A 9.94 mm stainless shaft works the latch of a freeze dryer's acrylic door; this part guides it through the door and limits it to a quarter turn anticlockwise. Measured from the door's outer face, the door is 25.4 mm thick with a 16.2 mm hole, an 8 mm thick M16 x 1.5 nut lies against its inner face, the shaft's collar turns 35.5 mm behind, and a 4 mm pin 13.5 mm below the axis enters the door to prevent rotation. The handle's underside is 6.7 mm in front, above a wave washer, and from it a curved lug reaches back 4.7 mm, 2.4 mm wide on a 14.4 mm radius and 62° between end centres, upward from 3 o'clock when latched. Users apply up to 0.6 N m, wiping wets it, the door's edge is 19 mm from the axis, and the yearly need is 300.

This is a bearing, a clamp and a stop in one piece. It is turned from 6061 aluminium, which doesn't rust when the door is wiped, and anodised black.

The reamed 10 mm bore leaves 0.06 mm round the shaft's diameter and is 41.4 mm long, so the shaft can hardly tilt. A flange 36 mm across and 6 mm thick spreads the nut's clamping force over the acrylic. The tail stands 10 mm behind the door, 2 mm past the nut, and ends 0.1 mm short of the collar. Its thread is 13 mm long and so runs 3 mm into the door, which lets the nut pull up tight.

The stop is a curved slot milled in the flange, 3 mm wide and 150° between end centres. With the round ends counted, the lug can turn 90° in it. At 4.5 mm deep it clears the lug by 0.5 mm. The lug presses on its end with only 0.6 / 0.0144 = 42 N. A 4 mm hole in the flange holds the pin.

The part in CadQuery (millimetres):

```python
"""Latch bush."""

import math

import cadquery as cq

DOOR_T = 25.4
BUSH_FLANGE = 6
BUSH_PIN = -13.5
STOP_R = 14.4
STOP_SLOT = (3, 4.5)
STOP_ARC = 60


def polar(r, angle):
    a = math.radians(angle)
    return (r * math.cos(a), r * math.sin(a))


BUSH_END = -DOOR_T - 10
LATCH_BUSH = [(5, BUSH_END), (7, BUSH_END), (8, BUSH_END + 1), (8, 0), (18, 0), (18, BUSH_FLANGE - 1), (17, BUSH_FLANGE), (5, BUSH_FLANGE)]

bush = cq.Workplane("XZ").polyline(LATCH_BUSH).close().revolve(360, (0, 0, 0), (0, 1, 0))

# quarter-turn stop
sweep = STOP_ARC + 90
half = STOP_SLOT[0] / 2
inner, outer = STOP_R - half, STOP_R + half
end_x, end_y = polar(STOP_R, sweep)
cap_x, cap_y = polar(half, sweep + 90)
stop = (
    cq.Workplane("XY", origin=(0, 0, BUSH_FLANGE))
    .moveTo(outer, 0)
    .threePointArc(polar(outer, sweep / 2), polar(outer, sweep))
    .threePointArc((end_x + cap_x, end_y + cap_y), polar(inner, sweep))
    .threePointArc(polar(inner, sweep / 2), (inner, 0))
    .threePointArc((STOP_R, -half), (outer, 0))
    .close()
    .extrude(-STOP_SLOT[1])
)
bush = bush.cut(stop)

# a pin keeps it from turning in the door
pin = cq.Workplane("XY").center(0, BUSH_PIN).circle(4 / 2).extrude(BUSH_FLANGE)
bush = bush.cut(pin)

result = bush
```
